A spring balancer hangs between two cheeks of a robot's frame and rocks through about 17° as the arm moves, round the clock. One pin at each side carries it; two per robot, 600 a year.

Take the cheek's outer face as zero and count inward. The cheek is 40 thick with a 56 mm bore, and its outer boss is 110 across. The balancer's own boss begins at 44. In it sits a plain bush, 50.03 bore, from 44 to 64, which needs grease from outside.

The balancer pulls with up to 64 kN, half of it on each pin, square to the pin. The pins must also keep the balancer from wandering sideways. They go in from outside, when it already hangs in place.

The bush decides the diameter. On 50 by 20 it sees 32,000 / 1,000 = 32 MPa. Bending is small: the load acts 10.3 from the journal's root, which gives 27 MPa.

So I turn a stepped pin from heat-treated 42CrMo4 bar and grind the journal to 49.97, for 0.06 of play. The shank is 55.96 and fills the cheek's bore. It runs on to 43.7, so its shoulder stands 0.3 off the edge of the bush, which lies flush with the balancer's boss. It never meets the boss itself, whose bore is chamfered to 57 at the mouth. One pin at each side then holds the balancer in the middle, through the press fit of its bush.

A flange, 98 across and 12 thick, takes four M10 screws on a 78 circle. They only hold the pin in; the shank carries the load.

An M8 grease nipple sits in the flange's centre. A 6 mm way leads from it to a 4 mm outlet at 54, the middle of the bush.

CAD program (CadQuery, mm):

```python
"""Trunnion pin. z = 0 is the cheek's outer face and +z points outward, so depths counted inward are negative here."""

import cadquery as cq

PLAY = 0.04
PITCH = {8: 1.25}
CLEAR = {10: 11}


def drill(d, depth, level):
    """A drill with its point, sunk along the axis from the level."""
    return (
        cq.Workplane("XZ", origin=(0, 0, level))
        .polyline([(0, 0), (d / 2, 0), (d / 2, -depth), (0, -depth - 0.182 * d)])
        .close()
        .revolve(360, (0, 0, 0), (0, 1, 0))
    )


TRUNNION_FACE = 194
TRUNNION_D, TRUNNION_SHANK = 50, 56
CAN_BOSS = 150
TRUNNION_BUSH = (TRUNNION_D + 0.1, TRUNNION_D + 5.08, 20)
TRUNNION_FLANGE = 12
TRUNNION_JOURNAL = (TRUNNION_D - 0.03, CAN_BOSS - TRUNNION_BUSH[2] - TRUNNION_FACE, CAN_BOSS + 0.3 - TRUNNION_FACE)  # 33 MPa at most on a bush that bears 70
GREASE_LEVEL = CAN_BOSS - TRUNNION_BUSH[2] / 2 - TRUNNION_FACE

lead = 0.6
journal_r, start, end = TRUNNION_JOURNAL[0] / 2, TRUNNION_JOURNAL[1], TRUNNION_JOURNAL[2]
shank_r = (TRUNNION_SHANK - PLAY) / 2
flange_r = 98 / 2

# the turned contour, with a lead-in on each outer corner
pin = (
    cq.Workplane("XZ")
    .polyline([
        (0, start),
        (journal_r - lead, start),
        (journal_r, start + lead),
        (journal_r, end),
        (shank_r - lead, end),
        (shank_r, end + lead),
        (shank_r, 0),
        (flange_r - lead, 0),
        (flange_r, lead),
        (flange_r, TRUNNION_FLANGE - lead),
        (flange_r - lead, TRUNNION_FLANGE),
        (0, TRUNNION_FLANGE),
    ])
    .close()
    .revolve(360, (0, 0, 0), (0, 1, 0))
)

# flange holes
pin = pin.faces(">Z").workplane(origin=(0, 0, 0)).polarArray(39, 45, 360, 4).hole(CLEAR[10])

# grease nipple, M8
pin = pin.faces(">Z").workplane(origin=(0, 0, 0)).hole(8, 10)
pin = pin.cut(drill(6.8, 10 + 2 * PITCH[8], TRUNNION_FLANGE))

# grease way
pin = pin.cut(drill(6, TRUNNION_FLANGE - GREASE_LEVEL + 3, TRUNNION_FLANGE))

# grease outlet
pin = pin.cut(cq.Workplane("YZ", origin=(0, 0, GREASE_LEVEL)).circle(4 / 2).extrude(TRUNNION_D / 2 + 1))

result = pin
```
